- Carries a robot's forward sensors ahead of a steel shelf, and the top fixing of its front cover.
- Datum: the shelf's top face at the suction hose's axis; forward is positive.
- Shelf: flat up to 41 forward. M4 threads at 25 forward and 10 behind, 50 each side.
- Hose: passes a 52 mm hole in the shelf, which must stay open.
- Laser scanner: 50 × 50 mm, 70 high, hangs by its base. Two M3 threads at 107 forward, 20 each side. It scans about 50 below its base.
- Depth sensor: its upright back is 138 forward, with M3 screws 33 below the shelf top, 32 each side.
- Cover lugs: M4 screws from above at 120 forward, 55 each side.
- Someone leaning on the cover puts 100 N on the lugs.
- Yearly need: 100.

One sensor hangs from a level face and the other needs an upright one, so a plate with a single bend serves both. It is laser-cut from 3 mm 5052 aluminium, which folds without cracking.

The plate is 132 mm wide. The leaning load acts 79 mm ahead of the shelf's flat: 7,900 N mm on 132 × 3² / 6 = 198 mm³ is 40 MPa. Just behind, where only two arms of 32 mm are left, it is about 51 MPa, still well inside the alloy's strength.

At the rear a notch 68 mm wide leaves the hose hole open and makes two arms, each with two screws to the shelf. At the front a lip folds down and ends 40 mm below the shelf top. That is deep enough for the depth sensor's screws and still about 10 mm above the scanner's plane. Pressed-in nuts take the lug and depth-sensor screws, so both are driven from outside.

CAD program (FreeCAD, mm):

```python
"""Scanner plate. Its lip ends above the scanner's plane and carries the depth sensor.

Forward is -x, the hose's axis is at x = -115, and the shelf's top face is z = 0.
"""

import math
import FreeCAD as App
import Part
from FreeCAD import Vector

SIDES = (-1, 1)  # left, right
SHEET = 2  # the shelf's thickness; this plate's is SCANNER_PLATE_T, which is also its inner bend radius
SHELF_Z = 260
SHELF_TOP = SHELF_Z + SHEET
FRONT_LUGS = [(-235, side * 55) for side in SIDES]
SCANNER_X, SCANNER, SCANNER_PLATE_T, SCANNER_LIP = -222, (50, 70), 3, 43
DEPTH_AT = (SCANNER_X - SCANNER[0] / 2 - 2 * SCANNER_PLATE_T, 0, 229)
DEPTH_SCREWS = [(-32, 0), (32, 0)]
SCANNER_SCREWS, SCANNER_PLATE_SCREWS = [(SCANNER_X, -20), (SCANNER_X, 20)], [(x, y) for x in (-140, -105) for y in (-50, 50)]


def outline(points, radii):
    """A flat polygon with rounded corners, one radius for each."""
    points = [Vector(x, y, 0) for x, y in points]
    corners = []
    for i, (point, radius) in enumerate(zip(points, radii)):
        before = (points[i - 1] - point).normalize()
        after = (points[(i + 1) % len(points)] - point).normalize()
        half = before.getAngle(after) / 2
        reach = radius / math.tan(half)
        middle = point + (before + after).normalize() * (radius / math.sin(half) - radius)
        corners.append((point + before * reach, middle, point + after * reach))
    edges = []
    for i, (start, middle, end) in enumerate(corners):
        edges.append(Part.LineSegment(corners[i - 1][2], start).toShape())
        if radii[i]:
            edges.append(Part.Arc(start, middle, end).toShape())
    return Part.Face(Part.Wire(edges))


def rod(d, start, end):
    """A cylinder from one point to another."""
    way = Vector(*end) - Vector(*start)
    return Part.makeCylinder(d / 2, way.Length, Vector(*start), way)


def mirrored(half):
    """A plan that is symmetric about the x axis, from its right half."""
    return half + [(x, -y) for x, y in half[::-1]]


def flange(a, b, height, t=SHEET):
    """A square bend along the base's edge from a to b, the metal lying to its left; a negative height folds down."""
    a, b = Vector(a[0], a[1], 0), Vector(b[0], b[1], 0)
    along, way = (b - a).normalize(), math.copysign(1, height)
    out = Vector(along.y, -along.x, 0)

    def at(x, y):
        return a + out * x + Vector(0, 0, t / 2 + way * y)

    c = math.sqrt(0.5)
    bend, tip = 1.5 * t, abs(height) - t / 2
    section = Part.Wire([
        Part.Arc(at(0, -t / 2), at(2 * t * c, bend - 2 * t * c), at(2 * t, bend)).toShape(),
        Part.LineSegment(at(2 * t, bend), at(2 * t, tip)).toShape(),
        Part.LineSegment(at(2 * t, tip), at(t, tip)).toShape(),
        Part.LineSegment(at(t, tip), at(t, bend)).toShape(),
        Part.Arc(at(t, bend), at(t * c, bend - t * c), at(0, t / 2)).toShape(),
        Part.LineSegment(at(0, t / 2), at(0, -t / 2)).toShape(),
    ])
    return Part.Face(section).extrude(b - a)


CLINCH_HOLE = {3: 4.2, 4: 5.4, 5: 6.4}

plan = mirrored([(-150, 34), (-95, 34), (-95, 66), (SCANNER_X - SCANNER[0] / 2, 66)])
x, z = DEPTH_AT[0], DEPTH_AT[2] - SHELF_TOP

plate = outline(plan, [6, 6, 6, 0, 0, 6, 6, 6]).extrude(Vector(0, 0, SCANNER_PLATE_T))
plate = plate.fuse(flange(plan[3], plan[4], -SCANNER_LIP, SCANNER_PLATE_T)).removeSplitter()

holes = [
    rod(d, (px, py, 0), (px, py, SCANNER_PLATE_T))
    for d, places in ((4.5, SCANNER_PLATE_SCREWS), (3.4, SCANNER_SCREWS), (CLINCH_HOLE[4], FRONT_LUGS))
    for px, py in places
]
holes += [rod(CLINCH_HOLE[3], (x, y, z), (x + SCANNER_PLATE_T, y, z)) for y, _ in DEPTH_SCREWS]

result = plate.cut(holes)
Part.show(result)
```
